- Carries the leads that run lengthwise past a robot's drive wheel, where they could be caught from above or from the side.
- Datum: the top inner edge of a side wall, 12 mm thick. M4 threads in the wall's top edge are 250 mm apart.
- Above: a turning steel skirt passes 15 mm over the wall's top.
- Outside: the drive wheel's inner face is 62 mm from the datum, and the wheel can rise to 12 mm below the wall's top.
- On the wall's outer face: two M8 cap screw heads, 13 mm across and 8 mm high, centred 15 mm below the wall's top, 80 and 120 mm behind the middle between the M4 threads.
- Below: leave everything lower than 18 mm under the wall's top free.
- Contents: on one side about nine leads of 4 to 5 mm, on the other four of 5 to 7 mm. They are laid in from above and tied down.
- 600 a year, identical for both sides.

The leads need a floor, and a wall on the wheel's side, but must drop in from above. A folded channel gives all three from one laser-cut blank of 2 mm DC01, zinc-plated.

A flange lies on the wall's top edge and takes two M4 screws. From there the sheet folds down, 10 mm off the wall and so 2 mm clear of the M8 heads, then out and up again. The trough is 36 mm wide outside and 32 mm inside, with 16 mm of depth; nine 5 mm leads fill well under half of it.

Its outer side is 58 mm from the datum, 4 mm short of the wheel, and its floor is 16 mm below the wall's top. The lip ends level with the flange, 13 mm under the turning skirt. It is 280 mm long. Three pairs of 5 mm holes in the floor take the ties that keep the loom from rising into the skirt.

The model, in CadQuery:

```python
"""Cable channel. Hangs outside a side wall, whose inner top edge is its x axis, and keeps the leads that run along the robot below the disc's skirt and off the wheel."""

import cadquery as cq

CLEAR = {3: 3.4, 4: 4.5, 5: 5.5, 6: 6.6, 8: 9, 10: 11, 12: 13.5}  # ISO 273 clearance holes
SKIN_T, SKIN_R = 2, 2
WALL_T = 12
WALL_IN = 228
CHANNEL_L, CHANNEL_W, CHANNEL_H, CHANNEL_IN, CHANNEL_SCREWS, CHANNEL_TIES = 280, 36, 18, 250, (-125, 125), (-110, 0, 110)  # for the cables, beside each wall

CHANNEL_HOLES = [(x, WALL_T / 2) for x in CHANNEL_SCREWS]

corner = SKIN_T + SKIN_R
near = CHANNEL_IN - WALL_IN  # the channel's outer faces in y
far = near + CHANNEL_W
bottom = SKIN_T - CHANNEL_H
floor = near + corner  # where the flat of the floor begins

# The bent sheet's section, along the upper side and back along the lower
channel = (
    cq.Workplane("YZ")
    .moveTo(0, SKIN_T)
    .lineTo(near - SKIN_R, SKIN_T)
    .tangentArcPoint((corner, -corner))
    .lineTo(near + SKIN_T, bottom + corner)
    .tangentArcPoint((SKIN_R, -SKIN_R))
    .lineTo(far - corner, bottom + SKIN_T)
    .tangentArcPoint((SKIN_R, SKIN_R))
    .lineTo(far - SKIN_T, SKIN_T)
    .lineTo(far, SKIN_T)
    .lineTo(far, bottom + corner)
    .tangentArcPoint((-corner, -corner))
    .lineTo(floor, bottom)
    .tangentArcPoint((-corner, corner))
    .lineTo(near, -SKIN_R)
    .tangentArcPoint((-SKIN_R, SKIN_R))
    .lineTo(0, 0)
    .close()
    .extrude(CHANNEL_L / 2, both=True)
)

top = cq.Workplane("XY", origin=(0, 0, SKIN_T))
channel = channel.copyWorkplane(top).pushPoints(CHANNEL_HOLES).hole(CLEAR[4])
channel = (
    channel.copyWorkplane(top)
    .pushPoints([(x, floor + y) for x in CHANNEL_TIES for y in (8, 20)])
    .hole(5)  # for the loom's ties
)

result = channel
```
